- Closes one end of a pressure vessel in a pipeline inspection pig, and joins the vessel to the next coupling. 60 a year.
- Vessel: 180 mm outside; seat of 150 mm bore, 25 mm deep; eight M8 threads on a 165 mm circle, the first at 22.5°.
- Datum for the other side: the coupling's mounting face, on the tool's axis. Its flange is 150 mm across with a pilot of 59.9 mm, 4 mm long. Eight M12 bolts reach 16 mm past the face on a 120 mm circle, from 0°. Two 6 mm pins reach 12 mm past it at 47 mm radius, at ±67.5°.
- An M12 × 1.5 electrical fitting on the axis seals under its hexagon, 4.5 mm behind the face.
- Inside, two M5 studs, 8 mm long, carry a chassis at 35 mm radius, at 90 and 270°.
- 100 bar of oil or gas outside; 50 kN pull on the flange.

Pressure pushes the cap onto the vessel, and a pull tries to draw it off, so it needs a broad shoulder and good threads. I turn it from titanium grade 2 bar; it won't corrode in the line.

The flange is 180 mm across and 18 mm thick. At 100 bar the end carries 10 × π × 90² = 254 kN, which spreads to under 40 MPa on the vessel's end face. Pulled with 50 kN, eight M8 screws take 6.25 kN each.

The spigot is 149.94 mm across and 22 mm long. Two grooves leave 2.75 mm for the 3.5 mm cord, a squeeze of 21%; the second ring backs up the first.

Outside, a 60 mm recess 4.5 mm deep takes the pilot, and its floor is fine turned for the fitting's seal. Inside, a 96 mm recess saves weight and leaves a floor of 21.5 mm. The M12 holes lie outside that recess, in the full 40 mm, so their 19 mm threads stay blind and can't leak.

The model, in OpenSCAD:

```openscad
// End cap.

$fn = 96;
eps = 0.01;

PITCH = [[5, 0.8], [12, 1.75]];
CLEAR_M8 = 9;
PILOT_R = 30;
PILOT_LEN = 4;
BOLT_R = 60;
BOLT_ANGLES = spaced(8);
PILOT_RECESS = PILOT_LEN + 0.5;
// the coupling's pins: diameter; then depth, radius and angles of their holes
GUIDE_PIN_D = 6;
GUIDE_PIN_HOLE = 15;
GUIDE_PIN_R = 47;
GUIDE_PIN_ANGLES = [-67.5, 67.5];
VESSEL_R = 90;
SEAT_R = 75;
CAP_T = 18;
SPIGOT_LEN = 22;
CAP_FLOOR = 26;
CAP_RECESS_R = 48;
CAP_SCREW_R = 82.5;
CAP_SCREW_ANGLES = spaced(8, 22.5);
GROOVE_W = 4.7;
GROOVE_R = 72.25;
GROOVE_AT = [22, 31];
MOUNT_Y = 35;

spigot = SEAT_R - 0.03;  // 150 f7
end = CAP_T + SPIGOT_LEN;
edge = 0.3;  // breaks the square outside corners

function spaced(count, first = 0) = [for (k = [0 : count - 1]) first + 360 * k / count];

function tap_drill(size) = round(10 * (size - lookup(size, PITCH) + 0.01)) / 10;

module on_circle(radius, angles) {
    for (a = angles)
        rotate(a) translate([radius, 0, 0]) children();
}

// Flat-bottomed hole, upward from z = 0.
module bore(d, depth) {
    translate([0, 0, -eps]) cylinder(d = d, h = depth + eps);
}

// Blind tapped hole, with the core hole two pitches deeper.
module tapped(size, depth) {
    bore(size, depth);
    bore(tap_drill(size), depth + 2 * lookup(size, PITCH));
}

module profile() {
    polygon([
        [0, PILOT_RECESS],
        [PILOT_R, PILOT_RECESS],
        [PILOT_R, edge],
        [PILOT_R + edge, 0],
        [VESSEL_R - edge, 0],
        [VESSEL_R, edge],
        [VESSEL_R, CAP_T - edge],
        [VESSEL_R - edge, CAP_T],
        [spigot, CAP_T],
        for (z = GROOVE_AT) each [
            [spigot, z - edge],
            [spigot - edge, z],
            [GROOVE_R, z],
            [GROOVE_R, z + GROOVE_W],
            [spigot - edge, z + GROOVE_W],
            [spigot, z + GROOVE_W + edge]
        ],
        [spigot, end - edge],
        [spigot - edge, end],
        [CAP_RECESS_R + edge, end],
        [CAP_RECESS_R, end - edge],
        [CAP_RECESS_R, CAP_FLOOR],
        [0, CAP_FLOOR]
    ]);
}

module cap() {
    difference() {
        rotate_extrude($fn = 360) profile();
        bore(12, CAP_FLOOR + eps);  // port; its fitting seals on the floor of the recess
        on_circle(BOLT_R, BOLT_ANGLES) tapped(12, 19);
        on_circle(CAP_SCREW_R, CAP_SCREW_ANGLES) bore(CLEAR_M8, CAP_T + eps);
        translate([0, 0, CAP_FLOOR]) mirror([0, 0, 1])
            on_circle(MOUNT_Y, [90, 270]) tapped(5, 10);
        on_circle(GUIDE_PIN_R, GUIDE_PIN_ANGLES) bore(GUIDE_PIN_D + 0.2, GUIDE_PIN_HOLE);
    }
}

cap();
```
